This folding drone arm carries a rotor 162.3 mm from its hinge. Datum: hinge axis, x to the rotor, z = 0 midway between body lugs 15.8 mm apart; the upper lug reaches to x = 31.

From below come an 11 mm journal, up to z = -6, and a 4 mm pin through the root. A sprung cup, 10.65 mm across, with 1.6 mm slots at 69° and every 90° on, must turn with the arm but slide between z = -4.4 and 2.9.

Body stops meet it from (-2.3, 7.3) to (1.5, 11.2) when open, and at y = -6.2, x = 19 to 22 when folded. Leads up to 3.4 mm thick enter beside the hinge at negative y.

The motor (29 mm, 12 mm spigot, three M2.5 threads on a 17 mm circle) sits at z = 1.8, tilted 5.5° outboard and 2° forward when the arm points 123° from the nose. Below go a foot (two 1.7 mm screws at x = 166.8, y = ±8.8) and a 13 x 5.4 mm tip lamp.

Thrust 11 N; landing 30 N upward at x = 166. 15,000 yearly.

Hinge, stops, wire duct and tilted motor seat in one piece call for moulding. PA6-GF30 is stiff and takes the landing.

The arm is a channel open below, with walls of about 1.6 mm. The core draws out downward and the leads are laid in from there. Up to x = 33 its top stays at the root's height, 7.5 mm, to pass under the lug; then it rises to about 9 mm for stiffness.

The neck is the weak place, because the leads' slot, 6 mm high, opens one side. At x = 19 the landing gives 30 x 147 = 4,400 N mm, about 30 MPa in the U section. That is well within the material.

Four ribs, 1.3 mm wide at their lower ends, stand in the 11.15 mm hinge bore and enter the cup's slots. They key it and let it slide. An oblique shoulder beside the hinge meets the open stop.

The round pod, 29.6 mm across, has a 2.2 mm plate under the motor, two bosses for the foot and a notch for the lamp.

CAD program (CadQuery, mm):

```python
"""Rear left arm."""

import math
import cadquery as cq

SIDES = (1, -1)  # left, right
WALL = 1.5
DRAFT = 1
PILOT = 1.35
POST = 3.8
PILOT_DEPTH = 4.3
ANGLE = 123
LENGTH = 162.3
CANT = (5.5, 2)
POD = (-7.5, 1.8)
BEAM = ((6.2, -6, 9.3), (5.3, -6.3, 6))  # half width, underside and top at either end
STEP = 33
SEAM = 52
TAB = (104, 3.5, 4.5)
ROOT_D = 16
ROOT_Z = 7.5
NECK = 23
ARM_WALL = 1.6
ARM_SEAM = 0.25
SHOULDER = [(-2.3, 7.3), (1.5, 11.2)]  # the face that stops the open arm
POD_D, POD_PLATE = 29.6, 2.2
LAMP = (13, 5.4)  # width and height of an arm's light
FOOT_SCREW = (4.5, 8.8)
HINGE_BORE = 11
HINGE_PIN = 4
CAM_FLOOR = -6
CAM_RISE = 1.3
CAM_ANGLE = 114
CAM_BORE = 8.8
CAM_RIB = 1.3
CAM_UNDER = CAM_FLOOR + CAM_RISE + 0.3
CAM_KEY = 90 + CAM_ANGLE / 2 - ANGLE  # the sprung cup's angle; its slots lie 45 degrees further on
MOTOR_D = 29
MOTOR_PILOT = 12
MOTOR_CIRCLE = 8.5
WIRE_AT = -9.3


def rise(angle):
    return math.tan(math.radians(angle))


def rect(x0, x1, y0, y1, r=0):
    return [(x0, y0, r), (x1, y0, r), (x1, y1, r), (x0, y1, r)]


def oblong(length, width, r=0):
    return rect(-length / 2, length / 2, -width / 2, width / 2, r)


def outline(points, z=0, inset=0, plane="XY"):
    """A closed wire through corners (x, y) or (x, y, radius), moved inward by inset."""
    corners = [cq.Vector(p[0], p[1], z) for p in points]
    hand = math.copysign(1, sum(a.cross(b).z for a, b in zip(corners, corners[1:] + corners[:1])))
    turns = []
    for k, corner in enumerate(corners):
        come = (corner - corners[k - 1]).normalized()
        go = (corners[(k + 1) % len(corners)] - corner).normalized()
        corner = corner + cq.Vector(0, 0, hand).cross(come + go) * (inset / (1 + come.dot(go)))
        r = points[k][2] if len(points[k]) > 2 else 0
        if r:
            r = max(r - inset * math.copysign(1, come.cross(go).z * hand), 0.2)
            half = math.acos(come.dot(go)) / 2
            reach = r * math.tan(half)
            middle = corner + (go - come).normalized() * (r * (1 / math.cos(half) - 1))
            turns.append((corner - come * reach, middle, corner + go * reach))
        else:
            turns.append((corner,))
    edges = []
    for turn, after in zip(turns, turns[1:] + turns[:1]):
        if len(turn) > 1:
            edges.append(cq.Edge.makeThreePointArc(*turn))
        edges.append(cq.Edge.makeLine(turn[-1], after[0]))
    return cq.Wire.assembleEdges(edges).moved(cq.Location(cq.Plane.named(plane)))


def loft(wires):
    return cq.Workplane(obj=cq.Solid.makeLoft(wires, True))


def prism(points, z0, z1, draft, plane="XY"):
    """The outline stands at z0 and narrows toward z1 by the draft."""
    inset = abs(z1 - z0) * rise(draft)
    return loft([outline(points, z0, plane=plane), outline(points, z1, inset, plane)])


def peg(d, z0, z1, draft, at=(0, 0)):
    """Round, d across at z0, narrowing toward z1 by the draft."""
    height = z1 - z0
    cone = cq.Solid.makeCone(d / 2, d / 2 - height * rise(draft), height, cq.Vector(at[0], at[1], z0))
    return cq.Workplane(obj=cone)


def bore(d, z0, z1, at=(0, 0)):
    return cq.Workplane("XY", origin=(at[0], at[1], z0)).circle(d / 2).extrude(z1 - z0)


# The face that carries the motor, canted outward and along the airframe
SEAT = cq.Plane(
    cq.Location((LENGTH, 0, POD[1]))
    * cq.Location((0, 0, 0), (0, 0, 1), -ANGLE)
    * cq.Location((0, 0, 0), (1, 0, 0), -CANT[0])
    * cq.Location((0, 0, 0), (0, 1, 0), CANT[1])
    * cq.Location((0, 0, 0), (0, 0, 1), ANGLE)
)


def above_seat(z):
    """All that lies higher than z over the motor seat."""
    return cq.Workplane(SEAT).workplane(offset=z).circle(25).extrude(30)


def beam_section(x, half, bottom, top, inset=0):
    """A channel open below, with bevelled upper edges."""
    low, side = bottom - 3 * bool(inset), half - inset
    lean = rise(1.5)
    points = [
        (side + (bottom - low) * lean, low),
        (side - (top - 3 - bottom) * lean, top - 3 - inset * 0.4, 2),
        (side - 3 + inset * 0.5, top - inset, 2),
    ]
    return outline([(s * p[0], *p[1:]) for s in SIDES for p in points[::s]], x, plane="YZ")


def beam_at(x):
    """Half width, underside and top of the beam at x."""
    part = (x - NECK) / (LENGTH - POD_D / 2 - NECK)
    return [a + (b - a) * part for a, b in zip(*BEAM)]


def beam(x0, x1, inset=0):
    return loft([beam_section(x, *beam_at(x), inset) for x in (x0, x1)])


def arm_seam():
    """A fine V groove across the beam's top and down its sides."""
    half, bottom, top = beam_at(SEAM)
    waist = [
        beam_section(SEAM + 2 * k * ARM_SEAM, half + grow, bottom - 1, top + grow)
        for k, grow in ((-1, ARM_SEAM), (0, -ARM_SEAM), (1, ARM_SEAM))
    ]
    return cq.Workplane("XY").box(4 * ARM_SEAM, 40, 40).translate((SEAM, 0, 0)).cut(loft(waist))


def above_neck(wall=0):
    """The beam stays as low as the root until it is clear of the upper lug."""
    z = ROOT_Z - 0.1 - wall
    points = [(NECK - 4, z), (STEP + wall, z), (STEP + wall + 4, z + 5.5), (NECK - 4, z + 5.5)]
    return cq.Workplane("XZ").polyline(points).close().extrude(12, both=True)


def arm_rooms():
    """The hollows of neck, beam and pod, and the slot for the motor's wires."""
    wall, low, root = ARM_WALL, POD[0], BEAM[0][0]
    neck = [
        (8.2, wall - root, 1),
        (8.2, 3),
        (4.4, 7.2, 0.8),
        (4.8, 9.3, 0.8),
        (NECK + 4, root - wall - 0.7),
        (NECK + 4, -(root - wall - 0.4)),
    ]
    pod = peg(POD_D - 2 * wall, low - 3, low + 25, DRAFT, (LENGTH, 0)).cut(above_seat(-POD_PLATE))
    side = beam_at(LENGTH - POD_D / 2)[0] - wall - 0.7
    duct = prism(rect(LENGTH - 22, LENGTH - 9, -side, side), low - 3, POD[1] - POD_PLATE - 0.1, DRAFT)
    wire = LENGTH + WIRE_AT
    slot = prism(rect(wire - 4.5, wire + 2.5, -2.6, 2.6, 2.4), low - 3, low + 25, DRAFT).cut(above_seat(1))
    return [
        prism(neck, -ROOT_Z - 3, ROOT_Z - wall, DRAFT),
        beam(NECK + 2.5, LENGTH - 18, wall).cut(above_neck(wall)),
        duct,
        pod,
        slot,
    ]


low, top = POD
root = BEAM[0][0]
shoulder = [
    (0, -root),
    (0, 0),
    *SHOULDER,
    (5, SHOULDER[1][1], 4),
    (NECK + 3, root + 0.15),
    (NECK + 3, -(root + 0.15)),
    (NECK, -root),
]
arm = (
    peg(ROOT_D, -ROOT_Z, ROOT_Z, DRAFT)
    .union(prism(shoulder, -ROOT_Z, ROOT_Z, DRAFT))
    .union(beam(NECK + 2, LENGTH - 9).cut(above_neck()))
    .cut(arm_seam())
    .union(peg(POD_D, low, top + 3, DRAFT, (LENGTH, 0)))
)
flare = (MOTOR_D + 1.6) / 2
arm = arm.cut(cq.Workplane(obj=cq.Solid.makeCone(flare, flare + 14 * rise(14), 14, SEAT.origin, SEAT.zDir)))

# The tab on the side that faces the fuselage when the arm is folded
x, reach, lift = TAB
half, under, _ = beam_at(x)
rows = [(half - 1.2, 14, 3), (half + reach, 7.5, 2.4)]
tab = loft([outline(oblong(length, height, 0.8), y, plane="XZ") for y, length, height in rows])
arm = arm.union(tab.translate((x, 0, under + lift + 1.5)))

for room in arm_rooms():
    arm = arm.cut(room)

# Hinge bore, with four ribs on which the cup slides
arm = arm.cut(bore(HINGE_BORE + 0.15, -ROOT_Z - 1, CAM_FLOOR + 0.3))
arm = arm.cut(peg(HINGE_BORE + 0.15, CAM_FLOOR + 0.3, ROOT_Z - WALL, 0.6))
rib = prism(
    rect(CAM_BORE / 2 + 0.15, HINGE_BORE / 2 + 0.5, -CAM_RIB / 2, CAM_RIB / 2),
    CAM_UNDER,
    ROOT_Z - WALL + 0.2,
    -0.55,
)
for k in range(4):
    arm = arm.union(rib.rotate((0, 0, 0), (0, 0, 1), CAM_KEY + 45 + 90 * k))
arm = arm.cut(bore(HINGE_PIN + 0.15, 0, ROOT_Z + 1))
arm = arm.cut(prism(rect(6, 19.5, -3, 3, 1), 3.6, 12, -0.6, "XZ"))  # cable slot

# Motor seat: pilot and three M2.5 screws
below = cq.Workplane(SEAT).workplane(offset=-4)
arm = arm.cut(below.circle((MOTOR_PILOT + 0.1) / 2).extrude(5))
below = cq.Workplane(SEAT).workplane(offset=-4)
arm = arm.cut(below.polarArray(MOTOR_CIRCLE, 0, 360, 3).circle(1.4).extrude(5))

lamp = rect(LENGTH + 8, LENGTH + 18, -LAMP[0] / 2 - 0.05, LAMP[0] / 2 + 0.05)
arm = arm.cut(prism(lamp, low + LAMP[1] + 0.05, low - 1, -DRAFT))

# bosses for the foot's screws
feet = [(LENGTH + FOOT_SCREW[0], s * FOOT_SCREW[1]) for s in SIDES]
for at in feet:
    arm = arm.union(peg(POST, low, top + 2, -DRAFT, at).cut(above_seat(-1)))
for at in feet:
    arm = arm.cut(bore(PILOT, low - 1, low + PILOT_DEPTH + 1.5, at))

result = arm
```
